- Slides on a fire nozzle's barrel to change the spray: back for fog, 25 mm forward for a straight jet. An actuator moves it with up to 500 N.
- Datum: the barrel's mouth, with the sleeve back; plus is downstream.
- Barrel: 85.9 mm outside, running back to −130, with an O-ring of 2 mm cord at −20.
- A fixed round core, 68 mm across, stands in the stream from +11 to +52.
- The actuator's rod is held by an M5 screw at −45. Its eye sits 57 mm from the axis, and the screw reaches 8 mm further in.
- The actuator's tube ends at −78, and its near side is 54 mm from the axis.
- Gritty water, knocks, gloved hands. 100 a year.

The bore is 86 mm and runs from a lead-in at the rear to +2, so the O-ring stays covered at both ends of the 25 mm travel. The lead-in cone lets the sleeve pass over that ring at assembly.

At the rear the sleeve is 104 mm across, which clears the actuator's tube by 2 mm. Under the rod's eye it grows to 114 mm. The wall is 14 mm there, and the blind M5 hole stops about 1 mm short of the bore. At 104 mm the eye would hang 5 mm clear of the sleeve, and the screw would have only 3 mm of thread.

Ahead of the bore a cone opens to 110 mm and spreads the water in the fog setting. Thirty slots, 6 mm wide and 7 deep, then break the sheet up. The 140 mm rim behind these teeth stands 3 mm proud of them, and twelve flutes in it give gloves a grip. It is turned from 6061 tube, then milled and hard anodised.

The model, in FreeCAD:

```python
"""Spray sleeve, drawn back for fog. z runs downstream; the barrel's mouth, the brief's datum, is at z = 290 (NOZZLE_END)."""

import math

import FreeCAD as App
import Part
from FreeCAD import Vector

PITCH = {3: 0.5, 4: 0.7, 5: 0.8, 6: 1, 8: 1.25, 10: 1.5, 12: 1.75, 16: 2}  # ISO 261 coarse
LEAD_IN = 1.4
LEAD_IN_L = 2
NOZZLE_END = 290
BARREL_D = 86
SLEEVE_AT, SLEEVE_D, RIM_AT, RIM_END, RIM_D, FOG_TEETH, FOG_TOOTH_H, SLEEVE_RIBS, RIB_L = 205, 104, 258, 314, 140, 30, 7, 12, 30
SLEEVE_SCREW = 245
Z_AXIS = Vector(0, 0, 1)


def around(items):
    """Each item of a closed chain, with the one before and the one after."""
    items = list(items)
    return zip(items[-1:] + items[:-1], items, items[1:] + items[:1])


def half_section(*steps):
    """Half section of a round piece about Z. Each step is (diameter, z) or (diameter, z, chamfer)."""
    points = []
    for before, here, after in around(steps):
        a, p, b = (Vector(s[0] / 2, 0, s[1]) for s in (before, here, after))
        points += [p + (q - p).normalize() * here[2] for q in (a, b)] if len(here) > 2 else [p]
    return Part.Face(Part.makePolygon(points + points[:1]))


def tap_drill(d):
    return round((d - PITCH[d]) * 20) / 20


def blind_thread(d, depth):
    """A blind tapped hole down from the origin, drilled three pitches deeper than its thread."""
    core, floor = tap_drill(d), -depth - 3 * PITCH[d]
    section = half_section((0, 0), (d, 0), (d, -depth), (core, -depth), (core, floor), (0, floor - 0.3 * core))
    return section.revolve(Vector(0, 0, 0), Z_AXIS, 360)


def polar_array(shape, count):
    """Copies of the shape, evenly spaced about Z."""
    return [shape.rotated(Vector(0, 0, 0), Z_AXIS, i * 360 / count) for i in range(count)]


CROSSWISE = App.Rotation(Vector(0, 1, 0), 90)
SLEEVE_PAD = App.Placement(Vector(SLEEVE_D / 2 + 5, 0, SLEEVE_SCREW), CROSSWISE)
FLUTE_D, FLUTE_DEPTH, FLUTE_ARC, FOG_SLOT = 20, 4, 10, 6


def sleeve_blank():
    section = half_section((BARREL_D, SLEEVE_AT + LEAD_IN_L), (BARREL_D + LEAD_IN, SLEEVE_AT), (SLEEVE_D, SLEEVE_AT, 1.5),
                           (SLEEVE_D, SLEEVE_SCREW - 17), (SLEEVE_D + 10, SLEEVE_SCREW - 12), (SLEEVE_D + 10, RIM_AT), (RIM_D, RIM_AT, 2),
                           (RIM_D, RIM_END - FOG_TOOTH_H - 1, 1), (RIM_D - 6, RIM_END - FOG_TOOTH_H - 1), (RIM_D - 6, RIM_END), (RIM_D - 26, RIM_END),
                           (RIM_D - 30, RIM_END - FOG_TOOTH_H - 2), (BARREL_D, NOZZLE_END + 2))
    return section.revolve(Vector(0, 0, 0), Z_AXIS, 360)


def flute_cutter():
    """An arc-shaped slot with round ends, centred on +x."""
    r = (RIM_D + FLUTE_D) / 2 - FLUTE_DEPTH
    inner, outer = r - FLUTE_D / 2, r + FLUTE_D / 2
    a = math.radians(FLUTE_ARC / 2)
    c, s = math.cos(a), math.sin(a)
    tip_x, tip_y = r * c - FLUTE_D / 2 * s, r * s + FLUTE_D / 2 * c
    in_low, in_high = Vector(inner * c, -inner * s, RIM_AT), Vector(inner * c, inner * s, RIM_AT)
    out_low, out_high = Vector(outer * c, -outer * s, RIM_AT), Vector(outer * c, outer * s, RIM_AT)
    wire = Part.Wire([
        Part.Arc(in_low, Vector(inner, 0, RIM_AT), in_high).toShape(),
        Part.Arc(in_high, Vector(tip_x, tip_y, RIM_AT), out_high).toShape(),
        Part.Arc(out_high, Vector(outer, 0, RIM_AT), out_low).toShape(),
        Part.Arc(out_low, Vector(tip_x, -tip_y, RIM_AT), in_low).toShape(),
    ])
    return Part.Face(wire).extrude(Vector(0, 0, RIB_L))


sleeve = sleeve_blank()
fog_slot = Part.makeBox(20, FOG_SLOT, FOG_TOOTH_H, Vector(RIM_D / 2 - 19, -FOG_SLOT / 2, RIM_END - FOG_TOOTH_H))
sleeve = sleeve.cut(polar_array(fog_slot, FOG_TEETH))
sleeve = sleeve.cut(polar_array(flute_cutter(), SLEEVE_RIBS))
sleeve = sleeve.cut(blind_thread(5, 9).transformed(SLEEVE_PAD.toMatrix()))

result = sleeve
Part.show(result)
```
